The right half of a removable cover for an unmanned spraying helicopter. It keeps spray and rain off engine and gears. Positions: from the mast (ahead or behind), out from the centre plane, up from the ground.

- It meets a left half at the centre plane.
- Two posts with M5 threads end 105 mm out: 262 behind and 519 up; 272 ahead and 301 up.
- The engine's plug cap is 213 ahead and 430 up, and reaches 146 mm out. The cylinder's air cowl reaches 129 mm out, from 169 to 257 ahead.
- The lagged exhaust, 34 mm thick, runs inside, 92 mm out and 430 to 454 up, and leaves at the rear, where it is bare, 37 mm thick and 94 mm out. A 2 mm heat mat will be stuck inside.
- Control links turn round the mast within a 55 mm radius and pass through the top, 665 up.
- The swashplate's outer screws, 30 behind and 634 up, reach 60 mm out and can travel 15 mm up and down.
- A tank stands 128 mm out, from 130 behind to 130 ahead.
- The nose may reach 750 ahead.
- 100 a year. Sun, fuel mist, washing.

A large, light, curved shell at 100 a year suits vacuum forming: one mould, then trimming on a router. I choose ASA because it stands sunlight, and paint it. Petrol attacks ASA, so the paint is a fuel-proof two-part polyurethane on both faces and all cut edges, and a painted offcut must be tried in petrol first. The wall is drawn at an even 1.7 mm. Forming thins the sheet: the shell has about 1.6 times the area of its opening, so a 3 mm sheet ends near 1.9 mm on average, and thinner where it is drawn deepest.

The side stays within 124 mm, which leaves 4 mm to the tank. This half comes off sideways, so the tank has to be taken off first, and then its bracket, which stands 12 mm higher than the shell's edge beside it. Inside, the skin clears the exhaust's lagging by 13 mm, and the bare pipe at the rear by 10 mm. That is little for a plastic that softens near 100 °C, so the mat is essential and the skin's temperature must be measured.

Only the cylinder needs more width. Two blended bulges reach 158 mm there, about 10 mm clear of the plug cap, and the rest stays slim. The air cowl comes closer: its sloping top, near 470 up, is about 4 mm from the skin and 2 mm from the mat, so look there for rubbing after the first runs. A turret rises round the mast and is cut open at 665 mm for the links. Its half width at 680 up is 61 mm, which puts the rim 63 mm out inside, 8 mm from the turning links, and keeps the skin about 5 mm from the swashplate's screws at the top of their travel. A half width of 55 mm would leave only 3 and 1 mm, and a thin shell that shakes could then touch them. The links turn through the left half too, so I ask its designer for the same 61 mm; the seam stays where it is.

At each post the skin dips in a cone to a flat seat 105 mm out, with a 6 mm hole, so the screw heads lie sunk. The lower hem is cut at 268 mm, and the rear edge is swept to let the exhaust out.

CAD program (build123d, mm):

```python
"""Canopy right."""

import functools
import math
from bisect import bisect
from build123d import *

SEAM = 0.15
CANOPY_WALL = 1.7
NOSE_X = 680
CANOPY_ROWS = [  # x, half width, belly, spine, widest line, fullness above, fullness below
    (-320, 124, 235, 566, 440, 3.2, 4), (-230, 124, 235, 586, 440, 3.0, 4), (-120, 124, 235, 606, 440, 2.8, 4),
    (20, 124, 235, 613, 436, 2.7, 4), (140, 124, 235, 613, 432, 2.6, 4), (230, 123, 235, 611, 428, 2.5, 4),
    (310, 120, 238, 604, 425, 2.4, 3.8), (400, 111, 282, 586, 424, 2.3, 3.0), (480, 99, 304, 562, 423, 2.2, 2.6),
    (560, 82, 327, 530, 422, 2.1, 2.4), (635, 54, 354, 492, 421, 2, 2.2), (NOSE_X, 0, 420, 420, 420, 2, 2)]
TURRET_TOP, CANOPY_HEM = 665, 268
TURRET = [(680, -72, 66, 61), (560, -236, 146, 96)]  # z, rear, front, half width; clears the links and the swashplate's screws
BLISTERS = [((275, -42, 414), 180, 98), ((220, -102, 430), 76, 56)]  # centre, half length, radius
CANOPY_EDGE = [(-228, 580, 30), (-300, 549, 22), (-311, 507, 30), (-285, 478, 60), (-185, 418, 200), (150, CANOPY_HEM, 150)]
CANOPY_POSTS = [(-262, 519), (272, 301)]
CANOPY_SEAT = 105  # inner face of the screw dimples
Y = Vector(0, 1, 0)


def outline(corners):
    """A flat face through corners (u, v) or (u, v, radius)."""
    points, ends, edges = [Vector(c[:2]) for c in corners], [], []
    for corner, before, p, after in zip(corners, points[-1:] + points, points, points[1:] + points):
        a, b = (before - p).normalized(), (after - p).normalized()
        radius, half = sum(corner[2:]), math.radians(a.get_angle(b)) / 2
        ends.append([p + side * (radius / math.tan(half)) for side in (a, b)])
        if radius:
            edges.append(Edge.make_three_point_arc(ends[-1][0], p + (a + b).normalized() * (radius / math.sin(half) - radius), ends[-1][1]))
    edges += [Edge.make_line(a[1], b[0]) for a, b in zip(ends, ends[1:] + ends) if (a[1] - b[0]).length > 1e-6]
    face = Face(Wire.combine(edges, 1e-6)[0])
    return face if face.normal_at().Z > 0 else -face


def flowing(rows, s):
    """The row at s, on curves that pass through the given rows and never overshoot them."""
    k = min(max(bisect([r[0] for r in rows], s) - 1, 0), len(rows) - 2)
    rates = [[(v - u) / (b[0] - a[0]) for u, v in zip(a, b)] for a, b in zip(rows, rows[1:])]
    slopes = [rates[0], *([2 * p * q / (p + q) if p * q > 0 else 0 for p, q in zip(a, b)] for a, b in zip(rates, rates[1:])), rates[-1]]
    h = rows[k + 1][0] - rows[k][0]
    t = (s - rows[k][0]) / h
    return [(1 + 2 * t) * (1 - t) ** 2 * a + t * (1 - t) ** 2 * h * p + t * t * (3 - 2 * t) * b + t * t * (t - 1) * h * q
            for a, b, p, q in zip(rows[k], rows[k + 1], slopes[k], slopes[k + 1])][1:]


@functools.cache
def canopy_row(x):
    return flowing([(-math.sqrt(NOSE_X - r[0]), *r[1:]) for r in CANOPY_ROWS], -math.sqrt(NOSE_X - x))


def canopy_fullness(p):
    """1 on the teardrop's skin, more outside it."""
    half, belly, spine, mid, above, below = canopy_row(p.X)
    high, n = (spine - mid, above) if p.Z > mid else (mid - belly, below)
    return (abs(p.Y / half) ** n + abs((p.Z - mid) / high) ** n) ** (1 / n)


def canopy_section(x, wall):
    """The teardrop's outline across X, wall inside its skin."""
    half, belly, spine, mid = canopy_row(x)[:4]
    centre, points = Vector(x, 0, mid), []
    for turn in map(math.radians, range(90, 450, 15)):
        way = Vector(0, half * math.sin(turn), (spine - mid if math.cos(turn) > 0 else mid - belly) * math.cos(turn))
        p = centre + way / canopy_fullness(centre + way)
        normal = Vector(*(canopy_fullness(p + step) - canopy_fullness(p - step) for step in ((0.2, 0, 0), (0, 0.2, 0), (0, 0, 0.2)))).normalized()
        points.append(p - way * (wall / normal.dot(way)))
    return Wire([Edge.make_spline(points, periodic=True, parameters=list(range(len(points) + 1)))])


def blended(body, swelling, radius):
    """Two solids as one, with a fillet where they meet."""
    both = body.fuse(swelling)
    return both.fillet(radius, new_edges(body, swelling, combined=both))


def teardrop(wall):
    stations = [*range(CANOPY_ROWS[0][0], 240, 70), *range(240, 561, 40), *(NOSE_X - wall - d for d in (74, 46, 26, 12, 4, 0.5))]
    return Solid.make_loft([canopy_section(x, wall) for x in stations])


@functools.cache
def canopy_body(wall=0):
    """Teardrop, turret, and the right side's blisters and screw dimples; with wall, the room inside them."""
    leans = [wall * math.hypot(1, (a - b) / (TURRET[0][0] - TURRET[1][0])) for a, b in zip(*TURRET)]
    rings = [(z, rear + leans[1], front - leans[2], half - leans[3]) for z, rear, front, half in TURRET]
    turret = Solid.make_loft([Wire([Edge.make_ellipse((front - rear) / 2, half, Plane(((rear + front) / 2, 0, z)))]) for z, rear, front, half in rings])
    body = blended(teardrop(wall), turret, 16 + wall)
    for centre, long, radius in BLISTERS:
        arc = Edge.make_ellipse(long - wall, radius - wall, start_angle=0, end_angle=180)
        body = blended(body, Pos(centre) * Solid.revolve(Face(Wire([arc, Edge.make_line(arc @ 1, arc @ 0)])), 360, Axis.X), 24 + wall)
    seat = Plane.XZ.offset(CANOPY_SEAT + CANOPY_WALL - wall)
    return body.cut(*[seat * Pos(post) * Solid.make_cone(9 + 0.4 * wall, 29 + 0.4 * wall, 20) for post in CANOPY_POSTS])


def canopy_trim():
    """The canopy's outline from the side."""
    return outline([(CANOPY_EDGE[0][0], TURRET_TOP), *CANOPY_EDGE, (NOSE_X + 10, CANOPY_HEM), (NOSE_X + 10, TURRET_TOP)])


@functools.cache
def make_canopy_right():
    with BuildPart() as half:
        extrude(Plane.XZ.offset(SEAM / 2) * canopy_trim(), 200, dir=-Y)
        add(canopy_body(), mode=Mode.INTERSECT)
        add(canopy_body(CANOPY_WALL), mode=Mode.SUBTRACT)
        with Locations(Plane.XZ.offset(CANOPY_SEAT)), Locations(*CANOPY_POSTS):
            Cylinder(3, 10, mode=Mode.SUBTRACT)
    return half.part


result = make_canopy_right()
```
